When a robot vacuum's dustbin slides home, its clean-air outlet has to meet a fixed suction duct without leaking. With the duct's lower edge as z 0, the duct's end face spans x ±46 and z 0 to 9.7, rising to 11.5 within x ±32.5, and its opening x ±31 and z 1.5 to 10; the bin's outlet is x ±30, z 2.5 to 9. The bin stops 2 to 2.3 mm from that face, pushed straight on by hand. Ribs above begin at z 12.3, and another seal lies just below z 0. Suction is up to 2,600 Pa; yearly need, 60,000.

The gap varies by 0.3 mm and a hand does the pushing, so the seal has to be soft and thick for its gap. I use soft closed-cell EPDM foam 3.2 mm thick; soft polyurethane foam has open cells, and at this squeeze air would leak through it. The bin squeezes it by 28 to 38%, enough to seal at both limits.

At about a third of squeeze this foam presses with about 30 kPa, far more than the 2.6 kPa of suction. The duct's face backs 92 x 9.7 + 65 x 1.8 − 62 x 8.5 = 482 mm² of the ring, so it pushes back with about 14 N, which a hand easily overcomes.

The window matches the bin's outlet, 60 x 6.5 mm, and the outside is 92 x 12.1 mm. That leaves 16 mm at each end but only 2.5 mm below and 3.1 mm above, where the neighbours allow no more. The duct's walls back just 1.5 mm of each of these two bands, and that is where they seal. An adhesive back fixes it to the duct, where bin changes do not handle it. It is die-cut from sheet.

The model, in FreeCAD:

```python
"""Outlet seal."""

import FreeCAD as App
import Part
from FreeCAD import Vector

PLAY = 0.3
BOX_TOP = 56.3
OUTLET_X, OUTLET_Z = 30, (47, 53.5)
WELL_X = 42
SEAL_T = 3.2  # soft foam between box and ducts; squeezed to between 2 and 2.3
DUCT_Z = (44.5, 54.5)


def plate(x0, x1, y0, y1, z0, z1, r):
    box = Part.makeBox(x1 - x0, y1 - y0, z1 - z0, Vector(x0, y0, z0))
    corners = [e for e in box.Edges if e.BoundBox.XLength < 0.01 and e.BoundBox.YLength < 0.01]
    return box.makeFillet(r, corners)


def outlet_seal():
    """Round the window for the clean air. It is drawn flat: y is the height, with the duct's lower edge at 44.5, and z runs from the duct's face toward the bin."""
    seal = plate(-WELL_X - 4, WELL_X + 4, DUCT_Z[0], BOX_TOP + PLAY, 0, SEAL_T, 1)
    window = plate(-OUTLET_X, OUTLET_X, *OUTLET_Z, 0, SEAL_T, 1)
    return seal.cut(window)


result = outlet_seal()
Part.show(result)
```
